We need the rear panel of the robot's upper body, above the hull's stern. Heights are from the ground; x is from the middle, positive to the robot's left.

Neighbours, all 2 mm sheet steel unless noted:
- The hull's deck, 6 mm thick, its top at 510. The body is screwed down on it and lifts off.
- The body's deck, its underside at 753.
- The body's sides, ending at x = ±470.

The panel carries:
- An emergency stop, 22 mm fitting with a 40 mm head, to be struck by someone standing behind.
- A rear camera with an M30 barrel, looking back over the hoses.
- An M16 gland for a valve's cable, which comes up from the stern.

A 14 mm hose climbs outside from x = 0 at the foot to x = 150 at 620, and on upward. Keep all three clear of it. Hose spray and heat are normal here. 60 a year.

All the edges meet other sheets, so this is a flat plate: 940 wide and 243 high, laser-cut from 2 mm DC01. It is welded to the body's deck and sides and coated with them; its foot only stands on the hull's deck, so that the body still lifts off. The three welded edges stiffen it, so it needs no folds of its own.

The real choice is where the three fittings go. The hose takes the left half, so the stop button goes to the right, at x = −220 and 660 high, with nothing near its head. The camera sits on the middle line at 690, above the point where the hose has already moved aside, so it looks straight back. The gland is low, at x = −120 and 580, to keep the valve's cable short and away from the button.

The holes are 22.5, 30.4 and 16.4 mm: a little over each thread, so a painted edge still lets the fitting in. Lock nuts behind the sheet hold all three.

The part in FreeCAD (millimetres):

```python
"""Body back, drawn lying flat: x to the robot's left, y the height from the ground, z forward from the outer face."""

import math

import FreeCAD as App
import Part
from FreeCAD import Vector

HULL_TOP = 510
SKIN = 2
BODY_FRONT = 252
BODY_REAR = 1370
BODY_FOOT = 470
DECK_FRONT, DECK_RISE = 694, 3
REAR_PANEL = {"stop": (-220, 660, 22.3), "valve": (-120, 580, 16.2), "camera": (0, 690, 30.2)}  # x, height, and the hole's diameter before 0.2 is added for paint

DECK_REAR = DECK_FRONT + (BODY_REAR - BODY_FRONT) * math.tan(math.radians(DECK_RISE))  # the underside

back = Part.makeBox(2 * BODY_FOOT, DECK_REAR - HULL_TOP, SKIN, Vector(-BODY_FOOT, HULL_TOP, 0))
for x, z, hole in REAR_PANEL.values():
    back = back.cut(Part.makeCylinder(hole / 2 + 0.1, SKIN + 2, Vector(x, z, -1)))

result = back
Part.show(result)
```
